- Encloses an actuator's belt drive and carries its motor. IP54.
- Origin: screw axis at the bearing block's rear face; y up, z forward, mm.
- Block: 47.95 pilot ring standing 6.8 out; M5 at (±33, 0) and (±33, 22.5); 4 mm dowel at (−33, 11).
- Motor, in front, at (0, 84.9): 76 square, 50 pilot × 2.5, four M5 on a 95 circle at 45°. It slides 1.5 down and 0.8 up to tension the belt, which pulls 0.3 kN at peak. A loose tapped plate inside takes its screws.
- Belt: radius 31.4 round the screw, 16.3 round the motor shaft. Turning parts reach z = −46.5.
- The screw pulley's set screw, at z = −36.5, is reached from +x.
- A cable clip's M4 goes at y = 36, z = −25, on +x.
- Room: x = ±46, y = −40 to 144.
- The belt is changed from behind. 300 a year.

The job needs a stiff wall between two shafts and a box open to the rear. I pocket it from 6061-T6 plate, then turn it over for the front wall's openings. At 300 a year a casting would need tooling and still need this machining.

The front wall is 5 mm, since it carries motor and belt pull. Side walls are 3 mm and end walls 2.5, and the belt clears the floor by 2.1 mm. Corners of 5.5 mm radius let a 10 mm cutter reach down the 42.8 mm pocket.

A 48 mm bore sits on the pilot ring and sets the screw's axis. The motor's pilot and screws get slots 2.3 mm longer than their widths, for its travel. An O-ring groove surrounds the pilot slot, under the motor's flange.

Six bosses take M4 cover screws, and one also takes the clip's. An 8 mm hole in the side reaches the set screw; a snap-in plug then closes it, as IP54 needs.

CAD program (build123d, mm):

```python
"""Belt housing. The front face lies at z = 0, and the screw's axis at the origin."""

from collections import namedtuple
from math import pi, radians, sqrt, tan
from build123d import *

Thread = namedtuple("Thread", "d pitch drill")
M3 = Thread(3, 0.5, 2.5)
M4 = Thread(4, 0.7, 3.3)
M5 = Thread(5, 0.8, 4.2)
CLEAR = {M3: 3.4, M4: 4.5, M5: 5.5}
DRILL_POINT, DRILL_PAST = 140, 2.5  # degrees; pitches of drilled hole below a thread
LEAD_IN = 0.5
BLOCK_W = 82.6
DOWEL_SLIP = 4.1
HOUSING_DOWEL = (-33, 11)
SEAL_CORD, SEAL_GROOVE_W, SEAL_GROOVE_DEPTH = 1.5, 2, 1.15
RETAINER_D = 48
SCREW_TEETH = 38
MOTOR_TEETH = 19
BELT_PITCH = 5
BELT_LENGTH = 315
SCREW_PITCH_R, MOTOR_PITCH_R = (teeth * BELT_PITCH / (2 * pi) for teeth in (SCREW_TEETH, MOTOR_TEETH))
BELT_RUNS = BELT_LENGTH - pi * (SCREW_PITCH_R + MOTOR_PITCH_R)
CENTRES = round((BELT_RUNS + sqrt(BELT_RUNS ** 2 - 8 * (SCREW_PITCH_R - MOTOR_PITCH_R) ** 2)) / 4, 1)
PULLEY_AT = -15
PULLEY_FACE = 17
HUB_L = 9
PULLEY_REAR = PULLEY_AT - PULLEY_FACE
SCREW_SET_AT = PULLEY_REAR - HUB_L / 2
AXIS_HEIGHT = 36
HOUSING_H = 162
HOUSING_T = 47.8
HOUSING_R = 2.5
HOUSING_MID = HOUSING_H / 2 - AXIS_HEIGHT
HOUSING_WALL, HOUSING_END_WALL, HOUSING_FRONT, POCKET_R, BOSS_R = 3, 2.5, 5, 5.5, 4
MID_BOSS_X, MID_BOSS_Y = 37, 36
COVER_HOLES = [(side * x, y) for x, y in ((MID_BOSS_X, -31.7), (MID_BOSS_X, MID_BOSS_Y), (20, 121.7)) for side in (1, -1)]
HOUSING_HOLES = [(side * 33, y) for y in (0, 22.5) for side in (1, -1)]
COVER_DEPTH = 9
ACCESS_D = 8
SLACKEN, TAKE_UP, PILOT_PLAY = 1.5, 0.8, 0.2  # how far the motor slides down and up
TENSION_TRAVEL, SLOTS_Y = SLACKEN + TAKE_UP, CENTRES + (TAKE_UP - SLACKEN) / 2
MOTOR_SEAL_BORE = 57  # an O-ring under the motor's flange
MOTOR_SEAL_R = (MOTOR_SEAL_BORE + SEAL_CORD) / 2
MOTOR_PCD = 95  # the usual servo flange with a 95 bolt circle, a 50 pilot and a 14 x 30 shaft
MOTOR_BOLTS = MOTOR_PCD / sqrt(2)
MOTOR_HOLES = [(x * MOTOR_BOLTS / 2, y * MOTOR_BOLTS / 2) for y in (1, -1) for x in (1, -1)]
PILOT_D = 50
P_CLIP_AT = -25
P_CLIP_DEPTH = 10
BASE = (Align.CENTER, Align.CENTER, Align.MIN)
TOP = (Align.CENTER, Align.CENTER, Align.MAX)
REARWARD = Rot(180, 0, 0)
FAR = Rot(0, 90, 0)


def half_section(corners):
    """The half section of a round piece, from (diameter, z) corners."""
    with BuildSketch(Plane.XZ) as section:
        Polygon(*[(d / 2, z) for d, z in corners], align=None)
    return section.sketch


def point_length(d):
    return d / 2 / tan(radians(DRILL_POINT / 2))


def drill_depth(thread, depth):
    return round(depth + DRILL_PAST * thread.pitch, 1)


def drilled(d, depth):
    """A blind hole from z = 0 down, with the drill's point."""
    with BuildPart() as hole:
        revolve(half_section([(0, 0), (d, 0), (d, -depth), (0, -depth - point_length(d))]), Axis.Z)
    return hole.part


def tapped(thread, depth):
    """A blind tapped hole from z = 0 down."""
    with BuildPart() as hole:
        add(drilled(thread.drill, drill_depth(thread, depth)))
        Cylinder(thread.d / 2, depth, align=TOP)
    return hole.part


def seat(d, depth, edge=LEAD_IN):
    """A flat-bottomed bore from z = 0 down, with its lead-in."""
    with BuildPart() as bore:
        revolve(half_section([(0, 0), (d + 2 * edge, 0), (d, -edge), (d, -depth), (0, -depth)]), Axis.Z)
    return bore.part


def make_washer(d, bore, thickness):
    with BuildPart() as washer:
        Cylinder(d / 2, thickness, align=BASE)
        Hole(bore / 2)
    return washer.part


def housing_outline():
    with BuildSketch() as outline:
        with Locations((0, HOUSING_MID)):
            RectangleRounded(BLOCK_W, HOUSING_H, HOUSING_R)
    return outline.sketch


def housing_pocket():
    with BuildSketch() as pocket:
        with Locations((0, HOUSING_MID)):
            Rectangle(BLOCK_W - 2 * HOUSING_WALL, HOUSING_H - 2 * HOUSING_END_WALL)
        with Locations(*[Pos(x, y) * Rot(0, 0, 90 if y > CENTRES else 0 if x > 0 else 180) for x, y in COVER_HOLES]):
            Circle(BOSS_R, mode=Mode.SUBTRACT)
        fillet(pocket.vertices(), POCKET_R)
    return pocket.sketch


with BuildPart() as housing:
    extrude(housing_outline(), HOUSING_T, dir=(0, 0, -1))
    extrude(Pos(0, 0, -HOUSING_FRONT) * housing_pocket(), HOUSING_T, dir=(0, 0, -1), mode=Mode.SUBTRACT)
    add(seat(RETAINER_D, HOUSING_FRONT), mode=Mode.SUBTRACT)
    with BuildSketch():
        with Locations((0, SLOTS_Y)):
            SlotCenterToCenter(TENSION_TRAVEL, PILOT_D + PILOT_PLAY, rotation=90)
            with Locations(*MOTOR_HOLES):
                SlotCenterToCenter(TENSION_TRAVEL, CLEAR[M5], rotation=90)
        with Locations(*HOUSING_HOLES):
            Circle(CLEAR[M5] / 2)
        with Locations(HOUSING_DOWEL):
            Circle(DOWEL_SLIP / 2)
    extrude(amount=-HOUSING_FRONT, mode=Mode.SUBTRACT)
    with Locations((0, SLOTS_Y, -SEAL_GROOVE_DEPTH)):
        add(make_washer(2 * MOTOR_SEAL_R + SEAL_GROOVE_W, 2 * MOTOR_SEAL_R - SEAL_GROOVE_W, SEAL_GROOVE_DEPTH), mode=Mode.SUBTRACT)
    with Locations(*[Pos(*p, -HOUSING_T) * REARWARD for p in COVER_HOLES]):
        add(tapped(M4, COVER_DEPTH), mode=Mode.SUBTRACT)
    with Locations(Pos(0, 0, SCREW_SET_AT) * FAR):  # for the pulley's set screw
        Cylinder(ACCESS_D / 2, BLOCK_W, align=BASE, mode=Mode.SUBTRACT)
    with Locations(Pos(BLOCK_W / 2, MID_BOSS_Y, P_CLIP_AT) * FAR):
        Cylinder(M4.d / 2, P_CLIP_DEPTH, align=TOP, mode=Mode.SUBTRACT)

result = housing.part
```
